At the back of a drum pedal the footboard hinges on a block that also supports the player's heel. Please design that block.

Take the point on the base plate directly under the hinge axis as datum. The axis is 13.5 mm above the plate. A 5 mm pin, fixed in the board, turns in two flanged bushes: 7 mm outside, 4 mm long in the bore, with flanges 11 × 1 mm. The board's two ears stand 41.2 mm apart, are 12 mm deep about the axis, and reach 36.5 mm to each side. They swing through about 16°. Between them the board's body begins 7 mm ahead of the axis. Two M5 screws come up through the plate 32 mm behind the axis, ±15 mm, and stand 7.5 mm above it. The plate is 85 mm wide at the hinge and 66 mm wide 64 mm behind it.

The heel may put 300 N on the top or on the hinge. Quantity: 20,000 a year.

A hollow A380 die casting gives the heel a broad rest at little weight. It is polished, since it is in full view.

The shell has 3.5 mm walls and is 73 mm wide in front, in line with the footboard. It starts 8.5 mm behind the axis, just beyond the reach of the ears' corners as they swing (6 × √2 = 8.49 mm). The top slopes from 18 mm above the plate to 14.5 mm at the rear.

A knuckle 38.6 mm long reaches forward between the ears. With both bush flanges it measures 40.6 mm, so the board has 0.3 mm of play a side. The 7 mm bore is reamed straight through in one pass to line up the bushes. With the load centred each carries 150 N, about 6 MPa on its projected area.

Two 10 mm bosses inside are tapped M5 for the screws. The knuckle is cored from below, which brings it down from 19.5 to 13 mm thick. That is still a lump beside 3.5 mm walls, and some shrinkage pores must be expected in it. Most will gather about its middle, where the bore is drilled out.

The model, in CadQuery:

```python
"""Heel. X runs along the hinge, +Y to the rear, Z up. The datum, on the plate under the hinge axis, is at (0, 208, 6.5)."""

import cadquery as cq
from math import radians, sin, sqrt

WALL = 3.5
CORE_DRAFT = 3
COARSE = {3: 0.5, 4: 0.7, 5: 0.8, 6: 1}  # pitches of metric threads
PAD_T, PLATE_T = 4, 2.5
DECK = PAD_T + PLATE_T
HEEL_SCREW = (15, 240)
HINGE, KNUCKLE_X = (208, 20), 19.3
HEEL_PLAN, HEEL_FRONT_Z, HEEL_REAR_Z = [(36.5, 216.5), (36, 237), (28.5, 265)], 24.5, 21
BUSH_D = 7
BOARD_T = 12


def mirrored(half):
    return [*half, *((-x, y) for x, y in reversed(half))]


def pairs(*points):
    return [(side * x, y) for x, y in points for side in (-1, 1)]


def inset(points, wall):
    """Corners of a convex counterclockwise outline, set in by wall."""
    up = cq.Vector(0, 0, 1)
    corners = [cq.Vector(x, y, 0) for x, y in points]
    moved = []
    for before, corner, after in zip(corners[-1:] + corners[:-1], corners, corners[1:] + corners[:1]):
        a = up.cross((corner - before).normalized())
        b = up.cross((after - corner).normalized())
        p = corner + (a + b) * (wall / (1 + a.dot(b)))
        moved.append((p.x, p.y))
    return moved


def pin_cone(d, depth, draft=CORE_DRAFT):
    """Radii and length of a drafted core pin or boss."""
    return d / 2, d / 2 - depth * sin(radians(draft)), depth


def tapped(at, along, d, depth):
    pitch = COARSE[d]
    return {"at": at, "along": along, "d": round(d - pitch, 1), "depth": depth + 2 * pitch, "tap": d, "tap_depth": depth}


def reamed(at, along, d, depth):
    return {"at": at, "along": along, "d": round(d - 0.2, 1), "depth": depth, "ream": d}


def cutters(holes):
    """What the drill, tap and reamer take away."""
    solids = []
    for hole in holes:
        r, depth = hole["d"] / 2, hole["depth"]
        wide, reach = hole.get("tap", hole.get("ream", hole["d"])) / 2, hole.get("tap_depth", depth - 0.5)
        cutter = (
            cq.Workplane("XZ")
            .polyline([(0, 0), (wide, 0), (wide, reach), (r, reach + 0.01), (r, depth), (0, depth + 0.6 * r)])
            .close()
            .revolve(360, (0, 0, 0), (0, 1, 0))
        )
        solids.append(cutter.val().moved(cq.Plane(hole["at"], normal=hole["along"]).location))
    return solids


HEEL_HOLES = [*(tapped((*at, DECK), (0, 0, 1), 5, 10) for at in pairs(HEEL_SCREW)), reamed((-KNUCKLE_X - 1, *HINGE), (1, 0, 0), BUSH_D, 2 * KNUCKLE_X + 3)]
cast = False

(_, front), _, (_, rear) = HEEL_PLAN


def shell(wall):
    """The drafted heel block under its sloping roof, set in by wall."""
    outline = inset(mirrored(HEEL_PLAN), wall)
    plan = (
        cq.Sketch()
        .polygon([*outline, outline[0]])
        .vertices(">>Y[1]")
        .fillet(30)
        .reset()
        .vertices("<Y or >Y")
        .fillet(2.5)
        .reset()
    )
    above = (
        cq.Workplane("YZ")
        .polyline([(front, HEEL_FRONT_Z - wall), (rear, HEEL_REAR_Z - wall), (rear, 2 * HEEL_FRONT_Z), (front, 2 * HEEL_FRONT_Z)])
        .close()
        .extrude(50, both=True)
    )
    return (
        cq.Workplane("XY", origin=(0, 0, DECK))
        .placeSketch(plan)
        .extrude(HEEL_FRONT_Z, taper=CORE_DRAFT)
        .cut(above)
        .faces(">Z")
        .edges()
        .fillet(1)
    )


heel = shell(0).cut(shell(WALL))

# screw bosses
boss = cq.Solid.makeCone(*pin_cone(10, HEEL_REAR_Z - DECK, -CORE_DRAFT))
for at in pairs(HEEL_SCREW):
    heel = heel.union(cq.Workplane(obj=boss.moved(cq.Location(cq.Vector(*at, DECK)))))

# knuckle
knuckle = (
    cq.Workplane("YZ")
    .moveTo(HINGE[0] - BOARD_T / 2 - 0.6, DECK)
    .lineTo(front + 2, DECK)
    .lineTo(front + 2, HINGE[1] + 2)
    .lineTo(HINGE[0] + sqrt((BOARD_T / 2) ** 2 - 2**2), HINGE[1] + 2)
    .threePointArc((HINGE[0], HINGE[1] + BOARD_T / 2), (HINGE[0] - BOARD_T / 2, HINGE[1]))
    .close()
    .extrude(KNUCKLE_X + 1, both=True)
)
drafted_ends = (
    cq.Workplane("XZ", origin=(0, HINGE[0], 0))
    .polyline(mirrored([(KNUCKLE_X + 0.2, DECK), (KNUCKLE_X - 0.2, HINGE[1] + BOARD_T / 2 + 1)]))
    .close()
    .extrude(BOARD_T, both=True)
)
heel = heel.union(knuckle.intersect(drafted_ends))

# cored from below
core = (
    cq.Workplane("XY", origin=(0, HINGE[0] + 1.5, DECK))
    .placeSketch(cq.Sketch().rect(2 * (KNUCKLE_X - WALL), BOARD_T - WALL).vertices().fillet(1.5))
    .extrude(HINGE[1] - DECK - BOARD_T / 2 - 1, taper=CORE_DRAFT)
)
heel = heel.cut(core)

if not cast:
    for cutter in cutters(HEEL_HOLES):
        heel = heel.cut(cq.Workplane(obj=cutter))

result = heel
```
